- A long L-shaped link for a toy robot's gripper. One design serves as the servo arm, the swinging arm and both prongs.
- Datum: the outer corner of the L. All joints are M3.
- Long side: screws at 47 and 57 mm. They meet the servo's ear holes (10 mm apart), a finger plate, or, with the screw at 47 mm alone, a servo horn whose channel is 7.7 mm wide.
- Short side: screws at 7 and 17 mm, into finger plates.
- As a prong, the short side hooks at least 18 mm across the front of a cup.
- Worst load: 10 N outward on the hook, 47 mm from the nearest screw.
- Builders reuse it anywhere on the kit's 10 mm grid, and sweaty hands touch it.
- 80,000 a year.

The prong sets the strength. 10 N at 47 mm gives 470 N mm at the screw hole nearest the hook. A 7.5 mm strip, the widest that drops into the horn's channel with a little play, keeps 4.3 mm beside a 3.2 mm hole. At 1.52 mm thick that is 1.66 mm³ and 283 MPa. S355MC, the cold-forming grade that takes the tight bend below, stays elastic; at 1.2 mm the stress would be about 455 MPa and the prong would stay bent.

For reuse, holes run at 10 mm from 7 mm off the corner, six in the long leg and two in the short. Each leg ends 3.75 mm past its last hole, so the short one ends 20.75 mm from the corner and, less the long leg's 1.52 mm, hooks 19.2 mm across the cup.

At 80,000 a year it is stamped: slit strip is pierced, bent at 1.25 mm inside radius and parted. The free ends have 0.8 mm corner radii. Tumbling takes off the burrs. The finish against sweat is zinc plating with a sealed passivation free of chromium(VI). Nickel plating resists sweat but gives off nickel to it, which can cause a skin allergy, and EU toy rules don't allow it on a part that children handle. The zinc goes on after parting, so that it covers the cut edges too. At 0.008 mm a face it widens the strip to 7.52 mm, which still drops into the horn's 7.7 mm channel.

The part in CadQuery (millimetres):

```python
"""Angle 2x6. S355MC strip, zinc-plated 0.008 mm after parting, with a sealed passivation free of chromium(VI); drawn before plating."""

import cadquery as cq

GRID = 10
HOLE = 3.2  # clearance for M3
STRIP = 1.52
STRIP_W = 7.5
STRIP_R = 0.8  # corners of a leg's end
BEND_R = 1.25
FIRST = 7  # first hole from the outer face of the bend
ANGLE_2X6 = (6, 2)


def leg(holes):
    return FIRST + (holes - 1) * GRID + STRIP_W / 2


def angle(long, short):
    bend = BEND_R + STRIP
    strip = (
        cq.Workplane("XZ")
        .moveTo(bend, 0)
        .lineTo(leg(long), 0)
        .lineTo(leg(long), STRIP)
        .lineTo(bend, STRIP)
        .tangentArcPoint((STRIP, bend), relative=False)
        .lineTo(STRIP, leg(short))
        .lineTo(0, leg(short))
        .lineTo(0, bend)
        .tangentArcPoint((bend, 0), relative=False)
        .close()
        .extrude(STRIP_W / 2, both=True)
        .edges("(|Z and >X) or (|X and >Z)")
        .fillet(STRIP_R)
    )
    long_holes = (
        cq.Workplane("XY")
        .pushPoints([(FIRST + k * GRID, 0) for k in range(long)])
        .circle(HOLE / 2)
        .extrude(1.5 * STRIP, both=True)
    )
    short_holes = (
        cq.Workplane("YZ")
        .pushPoints([(0, FIRST + k * GRID) for k in range(short)])
        .circle(HOLE / 2)
        .extrude(1.5 * STRIP, both=True)
    )
    return strip.cut(long_holes).cut(short_holes)


result = angle(*ANGLE_2X6)
```
